A welding robot's turret turns on its base and carries the shoulder. Datum: underside z = 0, turning axis x = y = 0, arm toward −y.
- Turning reducer below: 200 mm pilot, eleven M10 on 228 mm.
- Its 170 mm centre gear runs in a 90 mm bearing (z 47 to 57); a 60 × 75 × 8 seal sits above.
- Turning servo, shaft down, at x 105, z 95: 110 mm spigot, four M8 on 145 mm, 55 × 72 × 8 seal.
- Shoulder axis along x at y −170, z 245. Reducer at x −56: 176 mm pilot, twelve M10 on 198 mm. Same servo at x 10, with a 40 × 55 × 8 seal.
- Spool post at x 184: two M10.
- Two cable brackets: M6 pairs at x 14 and z 60.
- Stop block under x −30, y −165.
- The base's 60 mm cable tube stands up the turning axis, inside the first seal.
- M10 grease plugs: one in the deck for the turning reducer, two in the upright for the shoulder's.
- To set the axes to zero: a slot for an 8 mm gauge key in the underside at x −148, and a hole for an 8 mm gauge pin 119 mm from the shoulder axis.
- Shoulder: 140° forward, 65° back, stopped 1.5° beyond at 142 mm radius; 3,060 N m peak.
- 300 a year.

Two drive axes at right angles, their seals and the shoulder's end stops must hold their places in one piece. A weldment would need many plates and still the same boring, so I cast it in sand; 300 a year don't repay a die. Ductile iron is stiff and takes blows. At peak torque a stop sees 3,060 / 0.142 = 21.5 kN.

The mould parts at x = 0. One core forms the gear room, 192 mm across for the 170 mm gear, with the openings above it. A second forms a recess in the upright.

The upright is a single wall between the shoulder's two drive faces, 66 mm apart, so reducer and servo clamp to opposite sides of the same metal. It ends in a ring 256 mm across, which leaves room round the 198 mm screw circle. Shallow pockets lighten it.

The stop lugs are cast on, square to the buffers they meet. The underside is machined first, and every bore is then measured from it.

The model, in FreeCAD:

```python
"""Turret. Levels count from the base's underside, so the turret's own underside is at z = 250."""

import math
import FreeCAD as App
import Part
from FreeCAD import Vector

SHOULDER_OUT, SHOULDER_UP = 170, 495
TRAVEL = {"J2": (-65, 140)}
PITCH = {6: 1, 8: 1.25, 10: 1.5, 12: 1.75}
LEAD = 0.5  # lead-in chamfer of seats and spigots
STOCK = 3  # machining stock on castings
MIDDLE = (0, 0)


def spot(axis, centre, level):
    """The point at a level along an axis; centre holds the other two coordinates."""
    u, v = centre
    if axis == "X":
        return Vector(level, u, v)
    if axis == "Y":
        return Vector(u, level, v)
    return Vector(u, v, level)


def polar(radius, angle, centre=MIDDLE):
    return centre[0] + radius * math.cos(math.radians(angle)), centre[1] + radius * math.sin(math.radians(angle))


def circle_of(count, d, centre=MIDDLE, start=None):
    """A bolt circle; unless told otherwise its holes straddle the centre lines."""
    return [polar(d / 2, (180 / count if start is None else start) + 360 * k / count, centre) for k in range(count)]


def corners_of(width, height, centre=MIDDLE):
    return [(centre[0] + u * width / 2, centre[1] + v * height / 2) for u, v in ((1, 1), (-1, 1), (-1, -1), (1, -1))]


def swung(circles, angle, centre=MIDDLE):
    """Circles (u, v, radius) turned about the origin, which then moves to a centre."""
    return [(*polar(v, angle + 90, polar(u, angle, centre)), r) for u, v, r in circles]


def outline(axis, level, circles):
    """The wire of a band laid counter-clockwise round circles (u, v, radius); radius 0 is a corner."""
    normals = []
    for (u, v, r), (s, t, q) in zip(circles, circles[1:] + circles[:1]):
        normals.append(math.degrees(math.atan2(t - v, s - u) - math.acos((r - q) / math.hypot(s - u, t - v))))
    edges = []
    for k, (u, v, r) in enumerate(circles):
        before, after, (s, t, q) = normals[k - 1], normals[k], circles[(k + 1) % len(circles)]
        if r:
            angles = (before, before + (after - before) % 360 / 2, after)
            edges.append(Part.Arc(*(spot(axis, polar(r, a, (u, v)), level) for a in angles)).toShape())
        edges.append(Part.makeLine(spot(axis, polar(r, after, (u, v)), level), spot(axis, polar(q, after, (s, t)), level)))
    return Part.Wire(edges)


def inset(circles, by):
    return [(u, v, r - by) for u, v, r in circles]


def disc(axis, centre, d, a, b):
    """A cylinder from level a to level b."""
    return Part.makeCylinder(d / 2, abs(b - a), spot(axis, centre, a), spot(axis, MIDDLE, 1 if b > a else -1))


def prism(axis, corners, a, b):
    """Extrudes an outline of corners (u, v) or circles (u, v, radius)."""
    return Part.Face(outline(axis, a, [(*c, 0)[:3] for c in corners])).extrude(spot(axis, MIDDLE, b - a))


def flow(axis, rows):
    """Lofts through rows (level, circles of the outline there)."""
    return Part.makeLoft([outline(axis, level, circles) for level, circles in rows], True, True)


def spin(profile, axis="Z", centre=MIDDLE):
    """Revolves a profile of corners (diameter, level) or (diameter, level, fillet radius)."""
    corners = [spot(axis, (centre[0] + p[0] / 2, centre[1]), p[1]) for p in profile]
    arcs, ends = [], []
    for k, corner in enumerate(corners):
        start = end = corner
        if len(profile[k]) == 3:
            r = profile[k][2]
            back = (corners[k - 1] - corner).normalize()
            ahead = (corners[(k + 1) % len(corners)] - corner).normalize()
            half = back.getAngle(ahead) / 2
            start = corner + back * (r / math.tan(half))
            end = corner + ahead * (r / math.tan(half))
            middle = corner + (back + ahead).normalize() * (r / math.sin(half) - r)
            arcs.append([Part.Arc(start, middle, end).toShape()])
        else:
            arcs.append([])
        ends.append((start, end))
    edges = []
    for k, arc in enumerate(arcs):
        edges += arc
        edges.append(Part.makeLine(ends[k][1], ends[(k + 1) % len(ends)][0]))
    return Part.Face(Part.Wire(edges)).revolve(spot(axis, centre, 0), spot(axis, MIDDLE, 1), 360)


def seat(axis, centre, d, top, floor, fit=False):
    """A round recess or bore along an axis, cut from top to floor. fit: a pilot or bearing seat."""
    if not fit:
        return disc(axis, centre, d, top, floor)
    out = 1 if top > floor else -1
    return spin([(0, floor), (d, floor), (d, top - out * LEAD), (d + 2 * LEAD, top), (0, top)], axis, centre)


def pocket(axis, centre, size, top, floor, r=0):
    """A recess or window with round corners; with r = 0 it is a face, open all round."""
    return prism(axis, [(*c, r) for c in corners_of(size[0] - 2 * r, size[1] - 2 * r, centre)], top, floor)


def holes(axis, centres, d, top, floor, kind="drilled"):
    """Like holes from top to floor. kind: drilled, flat (a counterbore), reamed blind, tapped (blind) or tapped through."""
    out = 1 if top > floor else -1
    profile = [(0, top), (d, top), (d, floor)]
    if kind == "tapped":  # drilled two pitches past its thread
        drill = round(d - PITCH[d], 1)
        profile += [(drill, floor), (drill, floor - out * 2 * PITCH[d])]
    if kind == "reamed blind":
        profile += [(d - 0.2, floor), (d - 0.2, floor - 2 * out)]
    profile.append((0, profile[-1][1]))
    return Part.makeCompound([spin(profile, axis, centre) for centre in centres])


GAUGE, ZERO_SLOT = 8, 14


def zero_slot(axis, centre, face, into, depth=GAUGE):
    return pocket(axis, centre, (ZERO_SLOT, GAUGE), face, face + into * depth, 2.5)


# AC servo motor 130 frame, 220 V 3 kW 9.55 Nm, with 24 V brake and absolute encoder
BIG = {"circle": 145, "spigot": (110, 5)}


def servo_circle(servo, centre=MIDDLE):
    return circle_of(4, servo["circle"], centre)


# hollow cycloidal reducer 100C, 36.75:1, with centre gear
J1_GEAR = {"case": [(250, 14, 49), (200, 49, 62)], "case_screws": circle_of(12, 228, start=0)[1:]}
# cycloidal reducer 125N, 145:1, with input gear
J2_GEAR = {"case": [(221, 11, 51), (176, 51, 75)], "case_screws": circle_of(12, 198)}


def flange_of(reducer):
    return max(reducer["case"])


def pilot_of(reducer):
    return min(reducer["case"])[0]


def case_circle(reducer, centre=MIDDLE):
    return [(centre[0] + u, centre[1] + v) for u, v in reducer["case_screws"]]


MODULE, PINION_TEETH, CENTRE_TEETH = 2, 22, 83
J1_BEARING, J1_JOURNAL = (70, 90, 10), 96  # the centre gear runs between this bearing in the turret and the reducer's own
STOP = (40, 25, 30)
STOP_SUNK = 4
STOP_SCREW = 12
BUFFER = (25, 8)
STOP_REACH = STOP[0] / 2 + BUFFER[1]
OVERRUN = 1.5  # degrees from each end of the travel to its stop
STOP_ANGLES = {joint: (low - OVERRUN, high + OVERRUN) for joint, (low, high) in TRAVEL.items()}
LUG_END, LUG_CORNER = -98, 3


def stop_seat(axis, centre, face, into, thread):
    """The pocket and the thread for a limit block."""
    floor = face + into * STOP_SUNK
    return (pocket(axis, centre, (STOP[0] + 0.2, STOP[1] + 11), face, floor, 4.5),
            holes(axis, [centre], STOP_SCREW, floor, floor + into * thread, "tapped"))


def stop_lug(radius, angle, side, centre=MIDDLE):
    """A cast lug from the parting along -x. It meets the block that has turned by angle from +z, clockwise (side 1) or not (-1)."""
    face, back = STOP_REACH + LUG_CORNER, STOP_REACH + 30
    corners = [(face, radius - 10), (back, radius - 19), (back, radius - 6), (face, radius + 10)]
    lug = swung([(side * u, v, LUG_CORNER) for u, v in corners[::side]], angle, centre)
    return flow("X", [(0, inset(lug, -2.5)), (LUG_END, lug)])


CLIP_EYE = (22, 14)


def core_print(axis, centre, d, a, b):
    """A round core print with a pointed end."""
    return spin([(0, a), (d, a), (d, b), (0, b + math.copysign(d / 4, b - a))], axis, centre)


DRUM_D = 296
J1_FACE = 201
J1_TUBE_D = 60
J1_STOP = (-30, -165)
J2_AXIS = (-SHOULDER_OUT, SHOULDER_UP)
TURRET_FACE, TURRET_DECK, J1_PAD, POST_PAD = J1_FACE + flange_of(J1_GEAR)[2], 310, 345, 184
J1_MOTOR = (MODULE * (PINION_TEETH + CENTRE_TEETH) / 2, 0)
RING_R, J2_FACE, J2_PAD, J2_STOP_R = 128, -107, 10, 142
RING_FACE = J2_FACE + flange_of(J2_GEAR)[2]
GEAR_ROOM = 297
J1_TUBE_SEAL, J1_SEAL, J2_SEAL = (J1_TUBE_D, 75, 8), (55, 72, 8), (40, 55, 8)
J1_SEAL_FLOOR, J2_SEAL_FLOOR = 322, -14
J1_BEARING_FLOOR = J1_FACE + J1_JOURNAL + J1_BEARING[2] + 0.5
J1_TUBE_SEAL_FLOOR = J1_BEARING_FLOOR + J1_TUBE_SEAL[2]
BOOT_SEAT, BOOT_FLOOR = J1_TUBE_D + 6, J1_PAD - 6
J2_ZERO = (119, -65)  # radius and angle of the holes for the gauge pin, under and behind the axis
J2_PLUGS, J1_PLUGS = circle_of(2, 158, J2_AXIS, 0), [(-72, 30)]  # fresh grease passes through each reducer: down to the base's drain, and from the arm's plug
MAST_LEVEL = 455
MAST_PAD = CLIP_EYE[1]
MAST_FOOT = (-60, MAST_LEVEL)
MAST_HOLES = circle_of(2, 22, MAST_FOOT, 0)
TOOLING_PAD = -230  # the lower arm's outer face, on which its clamps stand
OUTRIGGER_AT = (TOOLING_PAD, 70)
OUTRIGGER_HOLES = [(OUTRIGGER_AT[0] + x, OUTRIGGER_AT[1]) for x in (119, 139)]
POST_Y = 40
POST_HOLES = [(POST_Y, 288), (POST_Y, 312)]
TURRET_CUTS = [
    pocket("Z", (16, -24), (340, 350), TURRET_FACE - 6, TURRET_FACE),
    seat("Z", MIDDLE, pilot_of(J1_GEAR), TURRET_FACE, TURRET_FACE + 16, True),
    seat("Z", MIDDLE, 100, GEAR_ROOM - STOCK, GEAR_ROOM + 1),
    seat("Z", MIDDLE, J1_TUBE_D + 4, GEAR_ROOM + 1, J1_PAD + 1),
    seat("Z", MIDDLE, J1_BEARING[1], GEAR_ROOM + 1, J1_BEARING_FLOOR, True),
    seat("Z", MIDDLE, J1_TUBE_SEAL[1], J1_BEARING_FLOOR, J1_TUBE_SEAL_FLOOR, True),
    holes("Z", case_circle(J1_GEAR), 10, TURRET_FACE, TURRET_FACE + 20, "tapped"),
    *stop_seat("Z", J1_STOP, TURRET_FACE, 1, 20),
    zero_slot("Z", (-DRUM_D / 2, 0), TURRET_FACE, 1),
    pocket("Z", (117, 0), (160, 180), J1_PAD + 9, J1_PAD, 11),
    seat("Z", J1_MOTOR, 62, J1_PAD, TURRET_FACE + 14),
    seat("Z", J1_MOTOR, BIG["spigot"][0], J1_PAD, J1_PAD - 6, True),
    seat("Z", J1_MOTOR, J1_SEAL[1], J1_PAD - 6, J1_SEAL_FLOOR, True),
    pocket("Z", (-125, OUTRIGGER_AT[1]), (104, 36), TURRET_DECK + 8, TURRET_DECK, 11),
    holes("Z", servo_circle(BIG, J1_MOTOR), 8, J1_PAD, J1_PAD - 19, "tapped"),
    holes("Z", OUTRIGGER_HOLES, 6, TURRET_DECK, TURRET_DECK - 15, "tapped"),
    holes("Z", J1_PLUGS, 18, TURRET_DECK + 8, TURRET_DECK, "flat"),
    holes("Z", J1_PLUGS, 10, TURRET_DECK, GEAR_ROOM - 2, "tapped through"),
    seat("X", J2_AXIS, 2 * RING_R + 1, RING_FACE - STOCK, RING_FACE),
    seat("X", J2_AXIS, pilot_of(J2_GEAR), RING_FACE, RING_FACE + 26, True),
    holes("X", case_circle(J2_GEAR, J2_AXIS), 10, RING_FACE, RING_FACE + 21, "tapped"),
    holes("X", [polar(*J2_ZERO, J2_AXIS)], GAUGE, RING_FACE, RING_FACE + 16, "reamed blind"),
    pocket("X", (0, 298), (160, 120), POST_PAD + 6, POST_PAD),
    pocket("X", J2_AXIS, (146, 146), J2_PAD + STOCK, J2_PAD, 11),
    pocket("X", MAST_FOOT, (62, 40), MAST_PAD + STOCK, MAST_PAD, 11),
    seat("X", J2_AXIS, 46, J2_PAD, -30),
    seat("X", J2_AXIS, BIG["spigot"][0], J2_PAD, J2_PAD - 6, True),
    seat("X", J2_AXIS, J2_SEAL[1], J2_PAD - 6, J2_SEAL_FLOOR, True),
    holes("X", servo_circle(BIG, J2_AXIS), 8, J2_PAD, J2_PAD - 19, "tapped"),
    holes("X", MAST_HOLES, 6, MAST_PAD, MAST_PAD - 14, "tapped"),
    holes("X", J2_PLUGS, 18, 1, -1, "flat"),
    holes("X", J2_PLUGS, 10, -1, -31, "tapped through"),
    holes("X", POST_HOLES, 10, POST_PAD, POST_PAD - 23, "tapped"),
]


def turret_pattern():
    """Parted at x = 0, the face of the shoulder ring, whose edge is therefore square."""
    upright = [(-62, 258, 12), (-38, 505, 26), (*J2_AXIS, RING_R), (-180, 258, 12)]
    under = TURRET_FACE - 5.5
    part = spin([(0, under - 5), (DRUM_D, under - 5), (DRUM_D, TURRET_DECK - 16, 20), (DRUM_D - 50, TURRET_DECK + 10), (0, TURRET_DECK + 10)])
    part = part.cut(deck_slopes())
    part = part.fuse(prism("Z", [(POST_PAD - 5, -62, 8), (POST_PAD - 5, 62, 8), (0, 75), (-20, 0, 28), (0, -75)], under - 5, J1_PAD + 10))  # gear housing
    part = part.common(prism("Y", [(0, under), (149, under + 3.5), (149, under + 30), (190, under + 31), (190, J1_PAD + 2), (0, J1_PAD + 7), (-190, J1_PAD + 2), (-190, under + 4.5)], -160, 160))
    part = part.fuse(flow("X", [(0, upright), (RING_FACE - STOCK, inset(upright, 2))]))
    for pad, face in (([(*c, 14) for c in corners_of(106, 106, J2_AXIS)], J2_PAD), ([(*c, 12) for c in MAST_HOLES], MAST_PAD)):
        part = part.fuse(flow("X", [(0, inset(pad, -2)), (face + STOCK, pad)]))
    for angle, side in zip(STOP_ANGLES["J2"], (1, -1)):
        part = part.fuse(stop_lug(J2_STOP_R, angle, side, J2_AXIS))
    hollow = [(-98, 352, 12), (-96, 372, 12), (-180, 350, 12), (-168, 292, 12), (-160, 292, 12)]  # lightening pockets
    part = part.cut(flow("X", [(RING_FACE - STOCK, hollow), (-42, inset(hollow, 3))]))
    hollow = [(*c, 12) for c in corners_of(48, 20, (-12, 308))]
    part = part.cut(flow("X", [(POST_PAD + STOCK, hollow), (148, inset(hollow, 3))]))
    return part.cut(spin([(0, -28), (166, -28, 4), (170, RING_FACE - STOCK), (0, RING_FACE - STOCK)], "X", J2_AXIS))


def deck_slopes():
    """What the draft takes off the deck round the gear housing."""
    return prism("Y", [(0, TURRET_DECK + 6), (160, TURRET_DECK + 1), (160, 330), (-160, 330), (-160, TURRET_DECK + 1)], -160, 160)


def turret_core():
    return [
        spin([(0, 170), (192, 215), (192, GEAR_ROOM - 1, 6), (0, GEAR_ROOM - 1)]),
        core_print("Z", MIDDLE, 56, GEAR_ROOM - 5, BOOT_FLOOR),
        core_print("Z", MIDDLE, BOOT_SEAT, BOOT_FLOOR, J1_PAD + 20),
        disc("Z", J1_MOTOR, 54, TURRET_FACE + 18, J1_PAD - 6),
    ]


def turret_recess():
    recess = [(-105, 345, 16), (-100, 385, 16), (-212, 385, 16), (-195, 345, 16)]
    return flow("X", [(25, inset(recess, 2)), (0, recess), (-28, inset(recess, 6))])


part = turret_pattern()
for cut in [*turret_core(), turret_recess(), *TURRET_CUTS]:
    part = part.cut(cut)

result = part.removeSplitter()
Part.show(result)
```
